Each end of a heavy outdoor rover needs a low striking face across its two main frame rails.

- The rails are steel tubes, 40 mm wide and 60 mm high, with 2 mm walls. Their centres are 180 mm apart, and both end square in one plane.
- The part closes both tube ends and is permanently joined to them.
- If the rover drives against a post, its wheels can push with 2 kN. The post may meet the part midway between the rails, and the part must not bend permanently.
- It is the outermost point of the vehicle, so people brush past it. It also meets mud, rain and stones.
- Twenty are needed a year.

A post in the middle is the hard case. Between the rails' inner walls the span is 140 mm, so 2 kN gives 2,000 × 140 / 4 = 70,000 N mm.

I use a flat plate, 74 mm high and 6 mm thick. Its section modulus is 74 × 6² / 6 = 444 mm³, and the stress is 158 MPa. S355 has more than twice that yield strength. A 4 mm plate would reach 355 MPa and have nothing in reserve.

The plate is 236 mm wide. It stands 8 mm beyond the rails at the sides and 7 mm above and below, which leaves a ledge for a weld round the outside of each tube. Laser cutting gives the outline with 5 mm corners, and tumbling takes off the sharp edges before the plate is welded and coated with the frame.

CAD program (FreeCAD, mm):

```python
"""Bumper. x runs across the vehicle and y is up; the face z = 0 lies on the tube ends."""

import FreeCAD as App
import Part
from FreeCAD import Vector

THICK = 6
BUMPER_W = 224
BUMPER_H = 74


def block(size, at=(0, 0, 0), radius=0):
    """A block that stands on a point, its upright edges rounded."""
    corner = Vector(*at) - Vector(size[0] / 2, size[1] / 2, 0)
    box = Part.makeBox(size[0], size[1], size[2], corner)
    if not radius:
        return box
    upright = [e for e in box.Edges if e.BoundBox.ZLength > size[2] / 2]
    return box.makeFillet(radius, upright)


def make_bumper():
    return block((BUMPER_W + 2 * THICK, BUMPER_H, THICK), radius=5)


result = make_bumper()
Part.show(result)
```
